Cross plate near the upper end of a panel-cleaning beam. Positions are mm from the beam's centre line (far side plus) and above the glass.

- Two frame tubes, 20 x 40, pass at ±125, centred at 132.5. Their brackets' M6 screws enter at ±151, 135.
- A brush bearing with a 36 mm boss sits at -65, 62, and must go down 12 as the brush wears. Its M6 clamp screws are at -79 and -51, 138.
- A drive coupling of 22 mm slides through at 108, 50.
- Two end-of-row feeler arms pivot at ±130, 95 in sleeves with a 10 mm seat. Each needs a stop and a limit switch.
- A strip brush, 10 wide and 35 high, passes at 46. Its holder's M4 screws are at -29 and -17, 45.
- The hood, 350 wide and 196 high, is held by M4 screws from below at ±163, 118.
- Load: 25 N from the brush. Leads must pass.
- Outdoors; 300 a year.

Everything here lies in one plane, so a flat plate can carry it all. I cut the blank from 8 mm 6061 by laser, and add threads and reamed holes in a jig. The load is small. The hood screws settle the thickness: they enter the plate's lower edge, and 8 mm leaves 2 mm on each side of an M4 thread.

The outline follows the hood with 1.5 mm of play. Below the hood, ears widen to 155 mm either side to back the limit switches. The tubes pass through windows with 0.4 mm all round.

The bearing's boss gets an upright slot 36.5 mm wide, with 13 mm between its end centres, so it can go down the full 12. A 24 mm hole lets the coupling through. An 11 mm notch clears the strip brush.

Three large windows take out weight and pass the leads. Reamed holes under the arms take press-fitted stop pins. Each switch has a threaded upper hole and a wide 6.6 mm lower one, so it can be swung to set its trip point. Anodising protects the plate outdoors.

The part in CadQuery (millimetres):

```python
"""Sensor plate."""

import math
import cadquery as cq

WIDTH = 350
SKIRT = 118  # lower edge of the hood
SHEET = 1.5
DECK = 154  # top of a cover sheet that lies on the frame tubes farther down the beam
HOOD_T, HOOD_TOP, HOOD_FLAT, HOOD_SLOPE, HOOD_KNEE_R = 1, 196, 270, 50, 24
HOOD_EDGE_R = 8  # inside the top edges
HOOD_SCREW_Y = 163
HOOD_TAP = 10
HOOD_PLAY = 1.5
SPINE_W = 20
SPINE_H = 40
SPINE_Y = 125
SPINE_PLAY = 0.4
SPINE_TOP = DECK - SHEET
SPINE_Z = SPINE_TOP - SPINE_H / 2
SPINE_OUT = SPINE_Y + SPINE_W / 2
PLATE_T, PLATE_R, PLATE_Y, PLATE_FOOT = 8, 4, 143, 17
CLEAT_Z = 135
CLEAT_SCREW = 16
CLEAT_HOLES = [(side * (SPINE_OUT + CLEAT_SCREW), CLEAT_Z) for side in (-1, 1)]
PLATE_WINDOWS = (((36, 156), 128, 52), ((-70, 169), 60, 26))  # middle, width and height
SENSOR_WINDOW = ((38, 83), 86, 66)  # beside a strip holder
PITCH = {3: 0.5, 4: 0.7, 5: 0.8, 6: 1}  # ISO 261 coarse
LEAD_IN = 0.5
SEAT_LIP = 24
MODULE = 1.5
GEAR_Z = 36
GEAR_STEP = MODULE * GEAR_Z
WHEEL_D = 100
AXLE_Y, AXLE_Z = 2 * GEAR_STEP, WHEEL_D / 2
BRUSH_Y = -65
BRUSH_Z = 62
BRUSH_WEAR = 12
CARRIER_UP = 76
CARRIER_CLAMPS = (-14, 14)
CARRIER_BOSS_D = 36
STRIP_Y = 46
STRIP_Z = 27
STRIP_W = 10
STRIP_BACK = 8
STRIP_PLAY = 0.5
STRIP_TOP = STRIP_Z + STRIP_BACK
STRIP_CLAMPS, STRIP_CLAMP_Z = (-75, -63), 45  # the first from the strip
SENSOR_Y, SENSOR_Z, SENSOR_ARM = 130, 95, 110
SENSOR_D = 70
SENSOR_SLOPE = math.degrees(math.asin((SENSOR_Z - SENSOR_D / 2) / SENSOR_ARM))
SENSOR_DROP = 15
ARM_EAR_R = 8
SLEEVE_SEAT_D = 10
SWITCH_HOLES = ((-11.1, 5.15), (11.1, -5.15))
SWITCH_AT, SWITCH_LEAN, SWITCH_SET_HOLE = (29, -12.8), 3, 6.6  # upper screw, along and across the dropped arm; lean toward the arm
STOP_PIN_D, STOP_PIN_ALONG = 5, 18
STOP_PIN_HOLE = STOP_PIN_D - 0.02
SWITCH_EAR = (155, 62, 76)  # a plate with switches is this wide up to the first height, and narrows to the second
SIDES = (-1, 1)


def sloped(start, side, along, out, slope):
    """y and z of a point that is given along and across a line that falls outward from start."""
    a = math.radians(slope)
    y, z = start
    return (
        y + side * (along * math.cos(a) + out * math.sin(a)),
        z - along * math.sin(a) + out * math.cos(a),
    )


def under_arm(side, along, out):
    """y and z of a point that is given along and across the dropped arm."""
    return sloped((side * SENSOR_Y, SENSOR_Z), side, along, out, SENSOR_SLOPE + SENSOR_DROP)


def lower_screw(side):
    """y and z of the lower screw of a switch."""
    (u0, v0), (u1, v1) = SWITCH_HOLES
    return sloped(under_arm(side, *SWITCH_AT), side, u1 - u0, v1 - v0, SENSOR_SLOPE + SENSOR_DROP - SWITCH_LEAN)


SWITCH_SCREWS = [under_arm(side, *SWITCH_AT) for side in SIDES]
SWITCH_CLAMPS = [lower_screw(side) for side in SIDES]
STRIP_CLAMP_HOLES = [(STRIP_Y + u, STRIP_CLAMP_Z) for u in STRIP_CLAMPS]
STOP_PINS = [under_arm(side, STOP_PIN_ALONG, -ARM_EAR_R - STOP_PIN_D / 2) for side in SIDES]
SENSOR_PIVOTS = [(side * SENSOR_Y, SENSOR_Z) for side in SIDES]
CARRIER_CLAMP_HOLES = [(BRUSH_Y + u, BRUSH_Z + CARRIER_UP) for u in CARRIER_CLAMPS]


def mirrored(half):
    """The whole outline from its right half, which runs upward."""
    return [*half, *[(-u, v) for u, v in reversed(half)]]


def tapped_hole(d, depth):
    """A blind thread up from y = 0, with its core drilled three pitches deeper."""
    core, floor = (d - PITCH[d]) / 2, depth + 3 * PITCH[d]
    return (
        cq.Workplane("XY")
        .polyline([(0, 0), (d / 2, 0), (d / 2, depth), (core, depth), (core, floor), (0, floor + 0.6 * core)])
        .close()
        .revolve(360, (0, 0), (0, 1))
    )


def hood_half(inset=0):
    """Lower edge, knee and top corner of the hood's right half, moved in by inset."""
    slope = math.radians(HOOD_SLOPE)
    y, flat, top = WIDTH / 2 - inset, HOOD_FLAT / 2 - inset * math.tan(slope / 2), HOOD_TOP - inset
    return [(y, SKIRT + min(inset, HOOD_T)), (y, top - (y - flat) * math.tan(slope)), (flat, top)]


def switch_ear():
    """The right edge of a plate beside a limit switch, running upward."""
    wide, wide_to, narrow_at = SWITCH_EAR
    return [(wide, PLATE_FOOT + 15), (wide, wide_to), (PLATE_Y, narrow_at)]


ear, foot = SKIRT + HOOD_T, PLATE_FOOT + 5
right = [(PLATE_Y - 15, foot), *switch_ear(), (PLATE_Y, ear), *hood_half(HOOD_T + HOOD_PLAY)]

# outline under the hood: knees, top corners, then all corners below
plate = (
    cq.Workplane("XY")
    .polyline(mirrored(right))
    .close()
    .extrude(PLATE_T)
    .edges("|Z").edges(">>Y[-2]").fillet(HOOD_KNEE_R - HOOD_PLAY)
    .edges("|Z").edges(">Y").fillet(HOOD_EDGE_R - HOOD_PLAY)
    .edges("|Z").filter(lambda e: e.Center().y < ear + 1).fillet(PLATE_R)
)

for middle, width, height in (*PLATE_WINDOWS, SENSOR_WINDOW):
    window = cq.Workplane("XY").center(*middle).rect(width, height).extrude(PLATE_T).edges("|Z").fillet(12)
    plate = plate.cut(window)

# spine tubes, brush carrier, strip brush and axle
plate = (
    plate.faces(">Z").workplane(origin=(0, 0, 0))
    .pushPoints([(side * SPINE_Y, SPINE_Z) for side in SIDES])
    .rect(SPINE_W + 2 * SPINE_PLAY, SPINE_H + 2 * SPINE_PLAY)
    .cutBlind(-PLATE_T)
    .pushPoints([(BRUSH_Y, BRUSH_Z - BRUSH_WEAR / 2)])
    .slot2D(BRUSH_WEAR + 1 + CARRIER_BOSS_D + 0.5, CARRIER_BOSS_D + 0.5, 90)
    .cutBlind(-PLATE_T)
    .pushPoints([(STRIP_Y, STRIP_TOP / 2 + STRIP_PLAY)])
    .rect(STRIP_W + 2 * STRIP_PLAY, STRIP_TOP)
    .cutBlind(-PLATE_T)
    .pushPoints([(AXLE_Y, AXLE_Z)])
    .hole(SEAT_LIP)
)

# screws, clamps and stop pins
plate = (
    plate.faces(">Z").workplane(origin=(0, 0, 0))
    .pushPoints([*CLEAT_HOLES, *CARRIER_CLAMP_HOLES]).hole(6)
    .pushPoints(SWITCH_SCREWS).hole(3)
    .pushPoints(SWITCH_CLAMPS).hole(SWITCH_SET_HOLE)
    .pushPoints(STRIP_CLAMP_HOLES).hole(4)
    .pushPoints(STOP_PINS).hole(STOP_PIN_HOLE)
)

# pivot sleeves, pressed in from below
below = cq.Plane(origin=(0, 0, 0), xDir=(1, 0, 0), normal=(0, 0, -1))
plate = (
    cq.Workplane(below)
    .add(plate.val())
    .pushPoints([(y, -z) for y, z in SENSOR_PIVOTS])
    .cskHole(SLEEVE_SEAT_D, SLEEVE_SEAT_D + 2 * LEAD_IN, 90)
)

for side in SIDES:
    plate = plate.cut(tapped_hole(4, HOOD_TAP).translate((side * HOOD_SCREW_Y, SKIRT + HOOD_T, PLATE_T / 2)))

result = plate
```
